The cart's battery needs a seat that stops it sliding forward or back. It is a steel case of 170 mm across, 250 mm along and 175 mm high, weighs 10.5 kg, and has edges rounded 4 mm.

Datum is the battery's middle on the cart's flat base plate. The plate has four M4 threads in a pattern of 216 mm across by 28 mm along, centred 30 mm ahead of datum. A strap 50 mm wide goes over the battery and down to those threads. It holds the case down and sideways, and its feet must stand level with the battery's underside. From 25 to 115 mm behind datum, only 176 mm of width is free.

Take a 2 g shock along the cart. The battery is put in from behind and changed in service. 150 a year.

Since the strap already holds the battery down and sideways, the seat needs stops only at its two ends. It is one piece of 3 mm DC01 with a lip bent up at each, zinc-plated.

The lips stand 252 mm apart inside, which gives the case 1 mm at each end. They are 20 mm high, enough to stop the case but low to lift it over. The inside bend radius of 3 mm is less than the case's 4 mm edge, so the case sits flat.

A 2 g shock presses 206 N on a lip. Even at its top edge that is 4.1 N m on 170 x 3² / 6 = 255 mm³, or 16 MPa.

The floor is 170 mm wide and clears the narrow stretch. Two wings, 238 mm over their tips and 50 mm long, run under the strap's feet and hold them level with the battery. The strap's four screws pass through 4.5 mm holes in them, so the seat needs no fixings of its own.

The part in CadQuery (millimetres):

```python
"""Battery tray."""

import cadquery as cq

CLEAR = {3: 3.4, 4: 4.5, 5: 5.5, 6: 6.6, 8: 9}  # clearance holes, ISO 273 medium
BATTERY, BATTERY_Y, BATTERY_LIP, STRAP_Y, STRAP_W, STRAP_SCREWS, STRAP_REACH = (170, 250, 175), -180, 20, -150, 50, (216, 28), 238
BATTERY_SHEET, BATTERY_PLAY = 3, 1

t, long = BATTERY_SHEET, BATTERY[1] / 2 + BATTERY_PLAY + BATTERY_SHEET

tray = (
    cq.Workplane("YZ")
    .moveTo(-long, BATTERY_LIP)
    .lineTo(-long, 2 * t)
    .tangentArcPoint((2 * t, -2 * t))
    .lineTo(long - 2 * t, 0)
    .tangentArcPoint((2 * t, 2 * t))
    .lineTo(long, BATTERY_LIP)
    .lineTo(long - t, BATTERY_LIP)
    .lineTo(long - t, 2 * t)
    .tangentArcPoint((-t, -t))
    .lineTo(-long + 2 * t, t)
    .tangentArcPoint((-t, t))
    .lineTo(-long + t, BATTERY_LIP)
    .close()
    .extrude(BATTERY[0] / 2, both=True)
)

strap = (
    cq.Workplane("XY", origin=(0, STRAP_Y - BATTERY_Y, 0))
    .rect(STRAP_REACH, STRAP_W)
    .extrude(t)
    .edges("|Z")
    .fillet(4)
    .faces(">Z")
    .workplane(origin=(0, STRAP_Y - BATTERY_Y, t))
    .rarray(*STRAP_SCREWS, 2, 2)
    .hole(CLEAR[4])
)

result = tray.union(strap)
```
